An encoder's glass code disc has to be carried on the end of a motor shaft without any play. Heights run along the shaft from the cone's large end.

- Shaft end: a ground 1:10 cone, 10 mm at the large end and 8 mm long, with an M4 thread in its tip. A 16 mm step lies behind it.
- Code disc: 39 mm across, 16.2 mm bore, 0.8 mm thick, glued with its underside at 8.8 mm. It is centred under a microscope first.
- A ring magnet, 23 x 16 x 1 mm, is glued on top of the disc.
- Up to 4.5 mm, a fixed ring with a 25 mm hole surrounds the part. A circuit board starts at 11.5 mm; a 10 mm hole in it, on the shaft's axis, lets the screw's 7 mm head through.
- 3,000 rpm, either way.
- 20,000 are needed a year.

Any play here becomes an error in the angle, so the hub sits on the cone and one M4 screw draws it tight. It starts 0.7 mm beyond the shaft's step, and the bore leaves 0.5 mm beyond the shaft's tip. Nothing but the cone can touch.

I turn it from 6061 bar, with the cone and the disc's seat in one chucking, so that the disc runs square. The seat is a 24 mm flange, 2 mm thick. Above it a 16 mm spigot leaves the disc 0.1 mm all round, enough to shift it until its tracks run true. The same spigot centres the magnet.

The hub ends at 10.6 mm, flush with the magnet and 0.9 mm below the board. Under the screw's head 2.1 mm of metal remains, round a 4.5 mm hole.

The model, in FreeCAD:

```python
"""Disc hub. Its screw draws it onto the shaft's cone, where it sits without play.

The solid's z = 0 is the hub's lower end, 0.7 mm above the cone's large end.
The heights from 138 to 148.6 below count from the motor's mounting face; the cone's large end lies at 138.
"""

import FreeCAD as App
import Part
from FreeCAD import Vector

CLEAR = {2: 2.4, 2.5: 2.9, 3: 3.4, 4: 4.5, 5: 5.5, 6: 6.6, 8: 9}
STUB_D = 10
STUB_TAPER = 1 / 10
STUB_Z = 138
SHAFT_END = 146
DISC_Z = 146.8
DISC_HUB_R, DISC_FLANGE_R, DISC_HUB_Z, DISC_HUB_END, DISC_DRAW = 8, 12, 138.7, 148.6, 0.5


def section(points):
    """Half a section through the axis, as (radius, z)."""
    corners = [Vector(r, 0, z) for r, z in points]
    return Part.Face(Part.makePolygon(corners + corners[:1]))


def stub_r(z):
    return (STUB_D - STUB_TAPER * (z - STUB_Z)) / 2


DISC_SEAT = DISC_Z - DISC_HUB_Z
DISC_HUB_L = DISC_HUB_END - DISC_HUB_Z
CONE_L = SHAFT_END + DISC_DRAW - DISC_HUB_Z
DISC_HUB_OUT = [(DISC_HUB_R, 0), (DISC_HUB_R, DISC_SEAT - 2), (DISC_FLANGE_R, DISC_SEAT - 2), (DISC_FLANGE_R, DISC_SEAT), (DISC_HUB_R, DISC_SEAT),
                (DISC_HUB_R, DISC_HUB_L - 0.3), (DISC_HUB_R - 0.3, DISC_HUB_L)]
DISC_HUB_BORE = [(stub_r(DISC_HUB_Z) + 0.3, 0), *[(stub_r(DISC_HUB_Z + z), z) for z in (0.3, CONE_L)], (CLEAR[4] / 2, CONE_L)]

hub = section([*DISC_HUB_OUT, (CLEAR[4] / 2, DISC_HUB_L), *DISC_HUB_BORE[::-1]]).revolve(Vector(0, 0, 0), Vector(0, 0, 1), 360)

result = hub
Part.show(result)
```
